- Hinge pin for the finger joints of a prosthetic hand, the same pin at knuckle and middle joint.
- Outer member: two cheeks with a gap of 10.3 mm, holes reamed to 2.98 mm. The bearing face on the entry side lies 7 mm from the middle; at the knuckle it is sunk 0.5 mm in a recess 4.7 mm wide. The far hole ends 7.5 mm from the middle at the knuckle and 7 mm at the middle joint.
- Inner member turns on the pin: at the knuckle in two polymer bushes of 3.03 mm bore, whose middles lie 1.5 mm inside the cheeks; at the middle joint in nylon.
- Load, worst at the knuckle: 330 N in use. A wrenched finger can put on 1.3 kN once, after which the pin may be replaced.
- The ends show, and hands touch them.
- 1600 needed each year.

The pin must stay put in the cheeks, run smoothly in polymer and look clean. It is turned from 303 stainless, which machines well and does not rust under hands.

A 3 mm shank in 2.98 mm holes is a press fit in both cheeks. In use it bends by 165 N x 1.5 mm on a 3 mm round, about 93 MPa. A 1.3 kN pull would reach some 370 MPa, above the 240 MPa at which soft 303 yields, so the pin is checked or changed after one.

A head of 4.5 mm by 0.7 mm tells the fitter when the pin is home. It fits the 4.7 mm recess and stands 0.2 mm proud there. The shank is 14 mm long. It ends level with the far hole at the middle joint and 0.5 mm inside it at the knuckle.

Chamfers of 0.3 mm lead the pin in and take the edge off the head.

CAD program (FreeCAD, mm):

```python
"""Joint pin. Pressed into both cheeks of a fork, up to its head. z = 0 is the underside of the head, 7 mm from the middle of the fork; the shank points down."""

import FreeCAD as App
import Part
from FreeCAD import Vector

FINGER_W = 14
MAIN_PIN = 3
PIN_HEAD_D = 4.5
PIN_HEAD_H = 0.7

head = Part.makeCylinder(PIN_HEAD_D / 2, PIN_HEAD_H)
shank = Part.makeCylinder(MAIN_PIN / 2, FINGER_W, Vector(0, 0, -FINGER_W))
part = head.fuse(shank).removeSplitter()

ends = [
    e for e in part.Edges
    if abs(e.CenterOfMass.z + FINGER_W) < 1e-4 or abs(e.CenterOfMass.z - PIN_HEAD_H) < 1e-4
]
result = part.makeChamfer(0.3, ends)
Part.show(result)
```
